The left-hand support of a balancing machine carries a journal, 1770 N, on a sliding roller carrier and passes the rotor's horizontal force to a force cell, yielding about 1 µm for 90 N without any slip. Heights count from the bed's ways and y from its middle: the ways lie at y = ±270 to ±380 with T-slots at ±330, an 18 mm guide groove at 47 and a travel chain at 0, whose 83 mm sprocket turns at height 26; the carrier's clamp bolts travel from 493 to 543 at y = ±160, its 16 mm lift screw stands at y = 0, 28 mm in from the support's right face, in a pressed-in nut 24 mm across and 36 long, an arch is hinged on top at 607, and the cell, in a housing on the rear side that M8 screws hold through 18 mm posts at 314 and 350, presses at 408 with 2 kN. The rotor lies to the right, its journals may be only 60 mm apart, and 40 supports a year are needed for a dry workshop with metal dust.

Only the horizontal force is to be read, so the support yields sideways and stays stiff upward. Along the rotor, where no force is read, it is softer still: legs and uprights bend under the high journal, which leaves some 5 N/µm there. A slot parts one casting into a rigid core and a crossbar on two legs, each 20 mm thick, 45 deep and 108 long above the shoulder. 12EI/L³ gives about 50 N/µm a leg; with holes, roots and cell I estimate 90 in all, still to be tested. A bolted leaf could slip by as much as the bar moves.

The preload bends each leg's root to 1000 x 54 / 3000 = 18 MPa, low for GJS-600. Sand casting also forms the cored base and gussets; the slot, seats and bores are milled.

- Two 20 mm holes in the rear leg let the cell housing's posts reach the core untouched.
- The frame is flush with the base's right face, so short rotors fit.
- A notch 64 mm wide in the sole clears the sprocket.
- Slots of 10.5 mm in the uprights take the carrier's bolts.

The model, in CadQuery:

```python
"""Left pedestal."""

import math
import cadquery as cq

BED_H = 250
WAY_IN = 270
TRACK_Z = 230
GUIDE_Y = 47
GUIDE_W = 18
SLOT_Y = 330
SLOT_W = 18
CHAIN_PITCH = 15.875
CHAIN_Z = TRACK_Z + 8
SPROCKET_TEETH = 15
SPROCKET_R = SPROCKET_TEETH * CHAIN_PITCH / (2 * math.pi)
TICK_DEPTH = 0.3
BASE_L, BASE_HALF, BASE_H, BASE_RELIEF_H = 120, 380, 130, 7
BASE_WALL, BASE_CORE_YS = 18, (62, 250)
NOTCH_HALF, NOTCH_H, NOTCH_L = 32, 102, 98
FRAME_T, FRAME_HALF, FRAME_H = 45, 228, 453
SHOULDER_HALF, SHOULDER_H, GUSSET_T = 285, 269, 32
WINDOW_HALF, WINDOW_LOW = 92, 272
GAP_LOW, GAP_HIGH = 361, 377
FLEXURE_T, FLEXURE_SLOT, FLEXURE_LOW = 20, 12, 252
UPRIGHT_T, UPRIGHT_IN, UPRIGHT_OUT, UPRIGHT_H = 20, 125, 202, 607
BASE_BOLT_U, SOLE_CUT = 75, 5  # depth of the seats and the relief in the sole
GUIDE_KEY_U = 57
GUIDE_SCREW_PITCH = 60
GUIDE_PAD_US, GUIDE_PAD_YS = (10, 96), (26, BASE_CORE_YS[0])
WIPER_L = 104
WIPER_W = 6
WIPER_US = (7, 113)
WIPER_Y = 324
BASE_BOLT_SUNK, BASE_BOLT_SEAT_D, BASE_FILLET = 10, 32, 6
BASE_TIE_U, BASE_TIE_H = 42, 100  # M5 for the signal cable's saddle
CRANK_U = 50
CRANK_H = CHAIN_Z + SPROCKET_R - BED_H
BOSS_SCREW_PITCH = 38
BUSH_OD = 26
BRIDGE_LOW = 506
BRIDGE_H = 72
CLAMP_Y, CLAMP_H, CLAMP_SLOT = 160, 538, 10.5
LIFT_DOWN = 45
LIFT_UP = 5
LIFT_U = 28
LIFT_D = 16
LIFT_NUT_D = 24
LIFT_NUT_L = 36
LUG_SCREW_YS = (138, 157)
PICKUP_GAP = 3
PICKUP_SCREW_HS = (314, 350)
PICKUP_POST_HOLE = 20
CELL_H = 408
CELL_AT = 7
ANVIL_D = 12
ANVIL_L = 24
ANVIL_IN = ANVIL_L - PICKUP_GAP - CELL_AT
PITCH = {3: 0.5, 4: 0.7, 5: 0.8, 6: 1, 8: 1.25, 10: 1.5, 12: 1.75, 16: 2, 20: 2.5}
CORE = {3: 2.5, 4: 3.3, 5: 4.2, 6: 5, 8: 6.8, 10: 8.5, 12: 10.2, 16: 14}
CLEAR = {3: 3.4, 4: 4.5, 5: 5.5, 6: 6.6, 8: 9, 10: 11, 12: 13.5, 16: 17.5}
BOTH = (-1, 1)


def grid(xs, ys):
    return [(x, y) for x in xs for y in ys]


def pair(pitch, middle=0):
    return (middle - pitch / 2, middle + pitch / 2)


def mirrored(half):
    """A whole outline from the half that lies on the positive side."""
    return [*half, *((-a, b) for a, b in reversed(half))]


def middle(span):
    return sum(span) / 2


def extent(span):
    return abs(span[1] - span[0])


def block(xs, ys, zs):
    return cq.Workplane(origin=(middle(xs), middle(ys), middle(zs))).box(extent(xs), extent(ys), extent(zs))


def prism(points, length):
    """An outline in y and z, extruded along x."""
    return cq.Workplane("YZ").polyline(points).close().extrude(length)


def drill(body, d, start, points, depth):
    """Holes from a workplane; a negative depth runs against its normal."""
    return body.cut(start.pushPoints(points).circle(d / 2).extrude(depth))


def tap(body, d, start, points, depth):
    """Blind threads, with the core hole three pitches deeper."""
    body = drill(body, d, start, points, depth)
    return drill(body, CORE[d], start, points, depth + math.copysign(3 * PITCH[d], depth))


CORE_HALF = FRAME_HALF - FLEXURE_T - FLEXURE_SLOT
FLEXURE_R = FLEXURE_SLOT / 2 - 0.5
FLEXURE_CUT = mirrored([(CORE_HALF, GAP_LOW), (CORE_HALF, FLEXURE_LOW), (CORE_HALF + FLEXURE_SLOT, FLEXURE_LOW), (CORE_HALF + FLEXURE_SLOT, GAP_HIGH)])
CLAMP_SLOT_L = LIFT_UP + LIFT_DOWN + 10 + CLAMP_SLOT - math.sqrt(CLAMP_SLOT**2 - 10**2)  # its ends stop the bolts' square necks
CLAMP_SLOT_H, SCALE_INDEX_H = (h + (LIFT_UP - LIFT_DOWN) / 2 for h in (CLAMP_H, BRIDGE_LOW + BRIDGE_H / 2))


def pedestal_casting():
    """Base, gussets, frame and uprights in one piece, drawn right-handed; x, the U in the names, starts at the face that looks at the rotor and runs away from the rotor."""
    # cored from below
    room = cq.Workplane().box(BASE_L - 2 * BASE_WALL, extent(BASE_CORE_YS), 2 * (BASE_H - BASE_WALL)).edges().fillet(12)

    casting = block((0, BASE_L), pair(2 * BASE_HALF), (0, BASE_H)).edges("|Z").fillet(BASE_FILLET)
    frame = (
        prism(mirrored([(SHOULDER_HALF, BASE_H), (SHOULDER_HALF, SHOULDER_H), (FRAME_HALF, SHOULDER_H), (FRAME_HALF, FRAME_H)]), FRAME_T)
        .edges("|X")
        .filter(lambda e: abs(e.Center().y) < FRAME_HALF + 1 and e.Center().z < SHOULDER_H + 1)
        .fillet(BASE_FILLET)
    )
    casting = casting.union(frame)
    for s in BOTH:
        gusset = (
            cq.Workplane("XZ", origin=(0, s * SHOULDER_HALF, 0))
            .polyline([(FRAME_T, BASE_H), (BASE_L - 8, BASE_H), (FRAME_T + 8, SHOULDER_H), (FRAME_T, SHOULDER_H)])
            .close()
            .extrude(s * GUSSET_T)
        )
        upright = block((0, UPRIGHT_T), (s * UPRIGHT_IN, s * UPRIGHT_OUT), (FRAME_H, UPRIGHT_H))
        casting = casting.union(gusset).union(upright)

    def inner(edge):
        return 1 < edge.Center().x < BASE_L - 1 and abs(edge.Center().y) < SHOULDER_HALF + 1

    on_base = casting.edges().filter(lambda e: inner(e) and abs(e.Center().z - BASE_H) < 1)
    beside_gussets = casting.edges("|Z").filter(lambda e: inner(e) and BASE_H < e.Center().z < SHOULDER_H)
    on_crossbar = casting.edges().filter(lambda e: inner(e) and abs(e.Center().z - FRAME_H) < 1 and e.Center().x < UPRIGHT_T + 1)
    casting = casting.newObject(on_base.vals() + beside_gussets.vals() + on_crossbar.vals()).fillet(BASE_FILLET)

    window = block((0, FRAME_T), pair(2 * WINDOW_HALF), (WINDOW_LOW, GAP_HIGH - 5)).edges("|X").fillet(8)
    casting = (
        casting.cut(window)
        .cut(prism(mirrored([(WAY_IN, 0), (WAY_IN - BASE_RELIEF_H, BASE_RELIEF_H)]), BASE_L))
        .union(block(GUIDE_PAD_US, GUIDE_PAD_YS, (0, BASE_RELIEF_H)))
    )
    for y in pair(2 * middle(BASE_CORE_YS)):
        casting = casting.cut(room.translate((BASE_L / 2, y, 0)))
    return casting


def make_right_pedestal():
    """A slot parts the crossbar and its two leaf flexures from the rigid core."""
    flexure_cut = (
        prism(FLEXURE_CUT, FRAME_T)
        .edges("|X")
        .filter(lambda e: abs(e.Center().z - GAP_LOW) > 1)
        .fillet(FLEXURE_R)
    )
    notch = block((0, NOTCH_L), pair(2 * NOTCH_HALF), (-NOTCH_HALF, NOTCH_H)).edges("|X and >Z").fillet(10)
    clamp_slots = (
        cq.Workplane("YZ")
        .pushPoints(grid(pair(2 * CLAMP_Y), [CLAMP_SLOT_H]))
        .slot2D(CLAMP_SLOT_L, CLAMP_SLOT, 90)
        .extrude(UPRIGHT_T)
    )
    wipers = (
        cq.Workplane()
        .pushPoints(grid(WIPER_US, pair(2 * WIPER_Y)))
        .slot2D(WIPER_L, WIPER_W, 90)
        .extrude(SOLE_CUT)
    )
    pedestal = (
        pedestal_casting()
        .cut(flexure_cut)
        .cut(notch)  # the sprocket's room
        .cut(clamp_slots)
        .cut(block((0, UPRIGHT_T), (-UPRIGHT_OUT, TICK_DEPTH - UPRIGHT_OUT), pair(1, SCALE_INDEX_H)))  # the index that the height scale is read by
        .cut(block((0, BASE_L), pair(SLOT_W, -SLOT_Y), (0, SOLE_CUT)))  # relief over the front slot
        .cut(block(GUIDE_PAD_US, pair(GUIDE_W, GUIDE_Y), (0, SOLE_CUT)))
        .cut(wipers)
    )

    guide_seat = cq.Workplane(origin=(0, 0, SOLE_CUT))
    base_top = cq.Workplane(origin=(0, 0, BASE_H))
    frame_top = cq.Workplane(origin=(0, 0, FRAME_H))
    upright_top = cq.Workplane(origin=(0, 0, UPRIGHT_H))
    # the normal of these points along -y
    base_front = cq.Workplane("XZ", origin=(0, -BASE_HALF, 0))
    base_back = cq.Workplane("XZ", origin=(0, BASE_HALF, 0))
    flexure_side = cq.Workplane("XZ", origin=(0, FRAME_HALF, 0))
    core_side = cq.Workplane("XZ", origin=(0, CORE_HALF, 0))

    pedestal = tap(pedestal, 6, guide_seat, grid(pair(GUIDE_SCREW_PITCH, GUIDE_KEY_U), [GUIDE_Y]), 13)
    for d, depth in ((CLEAR[16], BASE_H), (BASE_BOLT_SEAT_D, BASE_BOLT_SUNK)):
        pedestal = drill(pedestal, d, base_top, grid([BASE_BOLT_U], pair(2 * SLOT_Y)), -depth)
    pedestal = drill(pedestal, BUSH_OD, base_front, [(CRANK_U, CRANK_H)], -(BASE_HALF + BASE_CORE_YS[0] + 1))
    pedestal = tap(pedestal, 4, base_front, grid(pair(BOSS_SCREW_PITCH, CRANK_U), [CRANK_H]), -10)
    pedestal = tap(pedestal, 5, base_back, [(BASE_TIE_U, BASE_TIE_H)], 12)
    for d, depth in ((CLEAR[LIFT_D], FRAME_H - GAP_HIGH), (LIFT_NUT_D, LIFT_NUT_L)):
        pedestal = drill(pedestal, d, frame_top, [(LIFT_U, 0)], -depth)
    pedestal = tap(pedestal, 5, upright_top, grid([UPRIGHT_T / 2], [s * y for s in BOTH for y in LUG_SCREW_YS]), -12)
    pickup_screws = grid([FRAME_T / 2], PICKUP_SCREW_HS)
    pedestal = drill(pedestal, PICKUP_POST_HOLE, flexure_side, pickup_screws, FLEXURE_T)  # the pickup's posts pass the flexure without touching it
    pedestal = tap(pedestal, 8, core_side, pickup_screws, 18)
    return drill(pedestal, ANVIL_D, flexure_side, [(FRAME_T / 2, CELL_H)], ANVIL_IN)


right = make_right_pedestal()
result = right.mirror("YZ")
```
